- Houses a probe winch on a boat's bow, sheds rain and carries the jib. Datum: shelf top below the drum's axis; x aft, y starboard, z up.
- Base: top at z 25, 60 x 52 mm, screws at x ±17.5, y ±10.
- Drum: axis along y at z 53; its starboard flange, at y 6.1, has magnets 20 mm off-axis for a 4 x 16 mm reed switch.
- Cover: closes the port side at y -22; its 52.4 mm tube surrounds the drum. Screws at x/z -26/31, 24/31, -25/91.
- Gear motor: on the starboard face, y 26; 6 mm shaft, M3 screws at x -9 and 24, z 44 and 62, driven from port.
- Motor shroud: same face, screws at -26/31 and -25/91.
- Jib: two plates 13 mm apart, bolts at -38/95 and -50/95; 55 N down at x -104. A second such switch faces a magnet at x -56.6, z 100.
- Taut cable crosses x -31 at z 76 to 81.
- Five yearly.

Motor mount, cover seat, jib lug and two switch pockets must line up, so they are one piece, printed in nylon powder.

A 4 mm starboard cheek carries the motor. The port side stays open for the drum and cover. A 52.7 mm bore centres the cover's tube with 0.15 mm of play all round. Its rim is left open aft, where it would block a driver on the gearbox screws.

The jib's lug is 13 mm wide and 15 mm high. At the front wall it carries 55 N x 73 mm = 4.0 N m, about 9 MPa with the switch's bore through it. A solid wedge under the roof leads this moment to the cheek.

The roof falls from z 102 at the front to 72 aft. Water that enters by the 16 x 18 mm cable window leaves through a 6 mm channel aft. Each switch sits behind 1 mm of nylon, close to its magnet.

CAD program (OpenSCAD, mm):

```openscad
// Winch hood. The starboard cheek with the trough, the front wall, the roof and the lug for the jib.

$fn = 96;
eps = 0.01;

M3_CLEAR = 3.4;
TAP_PILOT = 2.3;
TAP_DEPTH = 7;
PRINT_PLAY = 0.4;  // of a printed seat
LEAD_IN = 0.5;  // the chamfer in a bore's mouth
PEDESTAL_H = 25;
HOOD_X = [-31, 29];
HOOD_W = 52;
HOOD_TOP = [102, 72];
CHEEK_T = 4;
ROOF_T = 3;
TROUGH_H = 11;
DRAIN_W = 6;
DRAIN_FLOOR = 1.2;
HOOD_MOUTH = [57, 4, 14];  // it centres the cover: its diameter, depth and aft end
HOOD_WINDOW_W = 16;
HOOD_WINDOW_Z = [67, 85];
HOOD_SCREWS = [35, 20];
COVER_SCREWS = [[-26, 31], [24, 31], [-25, 91]];
LINE_D = 1.6;
LAYER_TURNS = 4;
DRUM_Z = 53;
DRUM_W = (LAYER_TURNS + 0.5) * LINE_D;
FLANGE_D = 48;
FLANGE_T = 2.5;
KEEPER_GAP = 0.6;
KEEPER_T = 1.6;
COUNT_R = 20;
COUNT_GAP = 1;
JOURNAL_PLAY = 0.3;
GEARBOX_HOLES = [for (x = [-9, 24], y = [-9, 9]) [x, y]];
WINCH_SHAFT_D = 6;
JIB_GAP = 13;
JIB_LUG = [[-55, -23], [89, 104]];
JIB_ROOT = [[-38, 95], [-50, 95]];
SLACK_PIVOT = [-81, 98];
REED_D = 4;
REED_WALL = 1;
SLACK_MAGNET = [24.4, 2];

function both(size) = [-size / 2, size / 2];

// The four corners of a hole pattern.
function grid(size) = [for (x = both(size[0]), y = both(size[1])) [x, y]];

HOOD_OUTLINE = [
    [HOOD_X[0], PEDESTAL_H],
    [HOOD_X[1], PEDESTAL_H],
    [HOOD_X[1], HOOD_TOP[1]],
    [HOOD_X[0], HOOD_TOP[0]]
];
HOOD_INSIDE = HOOD_W / 2 - CHEEK_T;
FLANGE_Y = DRUM_W / 2 + FLANGE_T;  // its outer face
KEEPER_BORE = FLANGE_D + 2 * KEEPER_GAP;
KEEPER_D = KEEPER_BORE + 2 * KEEPER_T;
COUNT_REED_Y = FLANGE_Y + COUNT_GAP + REED_WALL;
SLACK_REED_X = JIB_LUG[0][0] + REED_WALL;
SLACK_REED_Z = SLACK_PIVOT[1] + SLACK_MAGNET[1];
SHROUD_SCREWS = [COVER_SCREWS[0], COVER_SCREWS[2]];

roof = [
    HOOD_OUTLINE[2],
    HOOD_OUTLINE[3],
    HOOD_OUTLINE[3] - [0, ROOF_T],
    HOOD_OUTLINE[2] - [0, ROOF_T]
];
slope = (HOOD_X[1] - HOOD_X[0]) / (HOOD_TOP[0] - HOOD_TOP[1]);
low = HOOD_WINDOW_Z[1];
beam = [  // carries the jib's moment to the cheek
    [HOOD_X[0], low],
    [HOOD_X[0] + slope * (HOOD_TOP[0] - low), low],
    HOOD_OUTLINE[3]
];
mouth = HOOD_MOUTH[0];
mouth_depth = HOOD_MOUTH[1];
mouth_end = HOOD_MOUTH[2];

// A cylinder from z0 to z1.
module rod(d, z0, z1) {
    translate([0, 0, z0])
        cylinder(d = d, h = z1 - z0);
}

// A box between two values along each axis.
module block(x, y, z) {
    translate([x[0], y[0], z[0]])
        cube([x[1] - x[0], y[1] - y[0], z[1] - z[0]]);
}

// An (x, z) outline, extruded between two values of y.
module slab(y) {
    translate([0, y[1], 0])
        rotate([90, 0, 0])
            linear_extrude(y[1] - y[0])
                children();
}

// Turns z to y, at a point (x, z).
module along_y(x, z) {
    translate([x, 0, z])
        rotate([-90, 0, 0])
            children();
}

// A chamfer in the mouth of a bore that opens down at z.
module lead_in(d, z) {
    translate([0, 0, z - eps])
        cylinder(r1 = d / 2 + LEAD_IN + eps, r2 = d / 2 - LEAD_IN, h = 2 * LEAD_IN + eps);
}

// The mouth; open aft, so that a driver reaches the gearbox screws.
module mouth_outline() {
    difference() {
        translate([0, DRUM_Z])
            circle(d = mouth);
        translate([mouth_end, DRUM_Z - mouth / 2])
            square(mouth);
        translate([-mouth / 2, PEDESTAL_H - mouth])
            square(mouth);
    }
}

module body() {
    slab([HOOD_INSIDE, HOOD_W / 2]) polygon(HOOD_OUTLINE);
    slab(both(2 * HOOD_INSIDE)) polygon(roof);
    block(HOOD_X, both(2 * HOOD_INSIDE), [PEDESTAL_H, PEDESTAL_H + TROUGH_H]);
    block([HOOD_X[0], HOOD_X[0] + ROOF_T], both(2 * HOOD_INSIDE), [PEDESTAL_H, HOOD_TOP[0] - 2]);
    slab(both(2 * HOOD_INSIDE)) polygon(beam);
    block(JIB_LUG[0], both(JIB_GAP), JIB_LUG[1]);
    slab([-HOOD_INSIDE, -HOOD_INSIDE + mouth_depth]) mouth_outline();
}

module cuts() {
    // the hoisting cable's way out
    block([HOOD_X[0] - eps, HOOD_X[0] + ROOF_T + eps], both(HOOD_WINDOW_W), HOOD_WINDOW_Z);

    along_y(0, DRUM_Z) {
        rod(KEEPER_D + JOURNAL_PLAY, -HOOD_INSIDE - eps, HOOD_INSIDE);
        lead_in(KEEPER_D + JOURNAL_PLAY, -HOOD_INSIDE);
        rod(WINCH_SHAFT_D + 2, 0, HOOD_W / 2 + eps);
        for (p = GEARBOX_HOLES)
            translate(p)
                rod(M3_CLEAR, HOOD_INSIDE - eps, HOOD_W / 2 + eps);
    }
    for (p = COVER_SCREWS)
        along_y(p[0], p[1])
            rod(TAP_PILOT, -HOOD_INSIDE - eps, -HOOD_INSIDE + TAP_DEPTH);
    for (p = SHROUD_SCREWS)
        along_y(p[0], p[1])
            rod(TAP_PILOT, HOOD_W / 2 - TAP_DEPTH, HOOD_W / 2 + eps);
    for (p = JIB_ROOT)
        along_y(p[0], p[1])
            rod(M3_CLEAR, -JIB_GAP / 2 - eps, JIB_GAP / 2 + eps);
    for (p = grid(HOOD_SCREWS))
        translate(p)
            rod(TAP_PILOT, PEDESTAL_H - eps, PEDESTAL_H + TAP_DEPTH);

    // drains aft
    block([-DRAIN_W / 2, HOOD_X[1] + eps], both(DRAIN_W),
          [PEDESTAL_H + DRAIN_FLOOR, PEDESTAL_H + TROUGH_H + eps]);
}

difference() {
    union() {
        difference() {
            body();
            cuts();
        }
        // holds the drum's reed switch
        along_y(0, DRUM_Z - COUNT_R)
            rod(REED_D + PRINT_PLAY + 2 * REED_WALL, COUNT_REED_Y - REED_WALL, HOOD_INSIDE + eps);
    }
    along_y(0, DRUM_Z - COUNT_R)
        rod(REED_D + PRINT_PLAY, COUNT_REED_Y, HOOD_W / 2 + eps);

    // holds the second reed switch, in the jib's lug
    translate([0, 0, SLACK_REED_Z])
        rotate([0, 90, 0])
            rod(REED_D + PRINT_PLAY, SLACK_REED_X, JIB_LUG[0][1] + 1);
}
```
